- Closes a hollow adapter on a robot's wrist and carries the torch's strut. Datum: the adapter's axis, and the face that the strut stands on.
- Adapter: 82 mm outside, 62 mm bore, four M5 threads on a 72 mm circle at 45°. It is hollow behind the cap.
- Strut foot: 20 mm wide, from 1 to 39 mm off the axis along 0°. It has M6 threads, 12.5 mm deep, at 14 and 25 mm, and 5 mm dowels at 5.5 and 34 mm that stand 5 mm proud.
- The strut is fitted to the cap on the bench; both then go onto the adapter and must come off again as one.
- If the torch catches, the wrist can twist with 56 N m.
- One for each of 3,000 robots a year.

Bench fitting lets the strut's screws come from behind, where the adapter is hollow. Two M6 x 25 pass through 14 mm of metal and reach 11 mm into the strut. The four M5 screws stay accessible from the front, so cap and strut come off together.

I turn a 12 mm disc in 6061, with a register 61.92 mm across and 2 mm high for the adapter's bore. The M5 heads lie in counterbores 5.5 mm deep and 12 mm wide, which open through the rim.

The dowels stand 28.5 mm apart. If they took all of the 56 N m, each would carry about 1,965 N, or 79 MPa on its 5 mm seat. One sits in a reamed hole; the other in a slot along their common line, which takes up the error in spacing. The rim also has a slot, 16 x 3 mm, on the strut's side. Tumbling and anodising finish the cap.

The part in OpenSCAD (millimetres):

```openscad
// Adapter cap. The z axis is the adapter's, and the strut stands on the face at z = 78, along +x.

$fn = 96;

FIT = 0.02;
LEAD = 0.5;
FACE_ANGLES = [45, 135, 225, 315];
ADAPTER_R = 41;
ADAPTER_BORE = 31;
ADAPTER_H = 66;
CAP_T = 12;
CAP_SCREW_R = 36;
CAP_SLOT = [16, 3];
CAP_SLOT_DEEP = 3;
CAP_SLOT_FROM = 4;
STRUT_SCREWS = [14, 25];
STRUT_PINS = [5.5, 34];  // the cap takes the first dowel in a slot and the second in a hole
CAP_PIN_DEEP = 5.5;
CAP_PIN_SLOT = 6.5;
CLEAR_M5 = 5.5;
CLEAR_M6 = 6.6;
CAP_FACE = ADAPTER_H + CAP_T;
eps = 0.01;

module slot_overall(length, width) {
    hull()
        for (side = [-1, 1])
            translate([side * (length - width) / 2, 0])
                circle(d = width);
}

// Its flanks fit a dowel of diameter d. It points at the other dowel, and so takes up the error in their distance.
module pin_slot(d, length, depth) {
    translate([0, 0, -depth])
        linear_extrude(depth + eps)
            slot_overall(length, d + FIT);
}

// The holes go down from their mouth at z = 0.
module clear_hole(d, depth) {
    translate([0, 0, -depth - eps])
        cylinder(d = d, h = depth + 2 * eps);
}

module counterbored_hole(d, depth, head_d, head_depth) {
    clear_hole(d, depth);
    translate([0, 0, -head_depth])
        cylinder(d = head_d, h = head_depth + eps);
}

// Reamed to size d to that depth, with the drill's point below
module reamed_hole(d, depth) {
    r = d / 2;
    core = (d - 0.2) / 2;
    drilled = depth + 0.6;
    rotate_extrude()
        polygon([
            [0, eps], [r, eps], [r, -depth], [core, -depth],
            [core, -drilled], [0, -drilled - core * tan(20)]
        ]);
}

module adapter_cap_section() {
    spigot_r = ADAPTER_BORE - 2 * FIT;
    polygon([
        [0, ADAPTER_H - 2],
        [spigot_r - LEAD, ADAPTER_H - 2],
        [spigot_r, ADAPTER_H - 2 + LEAD],
        [spigot_r, ADAPTER_H],
        [ADAPTER_R - LEAD, ADAPTER_H],
        [ADAPTER_R, ADAPTER_H + LEAD],
        [ADAPTER_R, CAP_FACE - 1],
        [ADAPTER_R - 1, CAP_FACE],
        [0, CAP_FACE]
    ]);
}

module adapter_cap_holes() {
    for (a = FACE_ANGLES)
        rotate([0, 0, a])
            translate([CAP_SCREW_R, 0, CAP_FACE])
                counterbored_hole(CLEAR_M5, CAP_T, 12, 5.5);
    for (x = STRUT_SCREWS)
        translate([x, 0, CAP_FACE])
            clear_hole(CLEAR_M6, CAP_T + 2);
    translate([STRUT_PINS[1], 0, CAP_FACE])
        reamed_hole(5, CAP_PIN_DEEP);
}

module adapter_cap() {
    difference() {
        rotate_extrude($fn = 192)
            adapter_cap_section();
        translate([ADAPTER_R - CAP_SLOT_DEEP, 0, CAP_FACE - CAP_SLOT_FROM])
            rotate([90, 0, 90])
                linear_extrude(CAP_SLOT_DEEP + 1)
                    slot_overall(CAP_SLOT[0], CAP_SLOT[1]);
        translate([STRUT_PINS[0], 0, CAP_FACE])
            pin_slot(5, CAP_PIN_SLOT, CAP_PIN_DEEP);
        adapter_cap_holes();
    }
}

adapter_cap();
```
